When a welding machine's guide beam is levelled, an upright M12 x 50 screw pushes up each post's foot plate, and this part holds that screw. Its neighbour is a vertical steel pad; the foot plate lies against the same face, is 20 mm thick, and its lower edge is 41 mm above the pad's lower end, where the pad is 40 mm wide. Up to 2 kN rests on the screw during setting, at one of the posts other setting screws 29 mm to one side and 43 mm to the other must stay open to a key, and the yearly need is 120.

A small shelf with one thread is enough. I saw it from S235 flat bar, 40 mm wide, 30 mm deep and 20 mm high, tap it M12 right through and weld it to the pad's lower end.

The thread's axis is 13 mm from the pad. The screw's 12 mm end then bears between 7 and 19 mm, wholly under the 20 mm foot plate. Outside the thread 11 mm of steel remains.

With the lug level with the pad's lower end, its top is 21 mm below the foot, so the 50 mm screw passes through with its head still free below for a spanner. The 40 mm width matches the pad and leaves 9 mm to the axis of the nearer setting screw.

At 2 kN the weld sees 2,000 × 13 = 26 N m, about 10 MPa over a 40 x 20 mm face. The 20 mm height also gives more than one and a half diameters of thread.

CAD program (build123d, mm):

```python
"""Post lug."""

from functools import cache
from build123d import *

Z = Vector(0, 0, 1)
ORIGIN = [(0, 0, 0)]
STANDING = (Align.CENTER, Align.CENTER, Align.MIN)
LUG = (40, 30, 20)
LUG_SCREW = 13


def facing(at, way, across=None):
    """A place whose z axis points along way."""
    return Plane(origin=at, z_dir=way, x_dir=across).location


def both(size):
    return -size / 2, size / 2


def block(x, y, z, mode=Mode.ADD):
    with Locations((min(x), min(y), min(z))):
        Box(*(abs(b - a) for a, b in (x, y, z)), align=Align.MIN, mode=mode)


def boss(d, length, spots=ORIGIN, way=Z, mode=Mode.ADD):
    with Locations(*[facing(spot, way) for spot in spots]):
        Cylinder(d / 2, length, align=STANDING, mode=mode)


def holes(d, depth, spots=ORIGIN, way=Z):
    boss(d, depth, spots, way, Mode.SUBTRACT)


@cache
def make_post_lug():
    with BuildPart() as lug:
        block(both(LUG[0]), (0, LUG[1]), (0, LUG[2]))
        holes(12, LUG[2], [(0, LUG_SCREW, 0)])
    return lug.part


result = make_post_lug()
```
